The fixed end of a robot's suspension spring needs a guide, 400 a year, that also carries a bump buffer inside the coil. All distances run from the inner face of the bracket's rear wall. An M6 screw comes through the wall and a 5 mm high nut, and its tip stops at 26 mm when driven home; it sets the preload. The spring, 28 mm outside and 20 mm inside, then starts at 16 mm. For fitting, it must be able to move back by 5 mm. The buffer, 16 mm across with a 6.5 mm bore, fills 45 to 70 mm. The far end swings by 7 degrees, and the screw's tip takes up to 580 N.

The screw's tip, about 4.8 mm across, presses with 580 / 18 = 32 MPa. That is easy for 6061 aluminium but would creep into a plastic, so the guide is turned from aluminium bar.

The 28 mm collar, 4 mm thick, backs the spring. From its back a 6.2 mm blind bore, 14 mm deep, takes the screw's tip and keeps the guide on its axis. With the screw home the collar stands 12 mm from the wall. The nut takes 5 mm of that, so 7 mm remains for the 5 mm of slack.

A 19.5 mm pilot centres the coil for 7 mm. Beyond it the body tapers to 17 mm, so the spring can lean as the arm swings. A 6.6 mm pin, 15 mm long, grips the buffer's 6.5 mm bore. The collar is faced and drilled in a second chucking, and the bore's floor is then cut flat at 14 mm: in a drill's cone the screw's tip would bear on its rim alone.

CAD program (CadQuery, mm):

```python
"""Spring guide. Rides on the tip of the preload screw, and carries the bump buffer on its pin.

z = 0 is the collar's back, 12 mm from the rear wall's inner face with the screw home; z runs toward the buffer.
"""

import cadquery as cq

SPRING_OD = 28
SPRING_FITTED = 66
BUMP_L = 25
BUMP_GAP = 5
SEAT_T, SEAT_PILOT, SEAT_PILOT_L, SEAT_NOSE, SEAT_BORE = 4, 19.5, 7, 1, 6.2
GUIDE_TIP, GUIDE_PIN, GUIDE_PIN_L, GUIDE_BORE_L = 17, 6.6, 15, 14  # its taper lets the spring lean as the arm swings
GUIDE_L = SPRING_FITTED - SEAT_PILOT_L - BUMP_GAP - BUMP_L

guide = (
    cq.Workplane("XZ")
    .polyline([
        (0, 0),
        (SPRING_OD / 2, 0),
        (SPRING_OD / 2, SEAT_T),
        (SEAT_PILOT / 2, SEAT_T),
        (SEAT_PILOT / 2, SEAT_T + SEAT_PILOT_L),
        (GUIDE_TIP / 2, SEAT_T + GUIDE_L),
        (GUIDE_PIN / 2, SEAT_T + GUIDE_L),
        (GUIDE_PIN / 2, SEAT_T + GUIDE_L + GUIDE_PIN_L),
        (0, SEAT_T + GUIDE_L + GUIDE_PIN_L),
    ])
    .close()
    .revolve(360, (0, 0), (0, 1))
    .faces(">Z").edges().chamfer(SEAT_NOSE)
    .cut(cq.Workplane("XY").circle(SEAT_BORE / 2).extrude(GUIDE_BORE_L))
    .faces("<Z").edges(cq.selectors.RadiusNthSelector(0)).chamfer(SEAT_NOSE)
)

result = guide
```
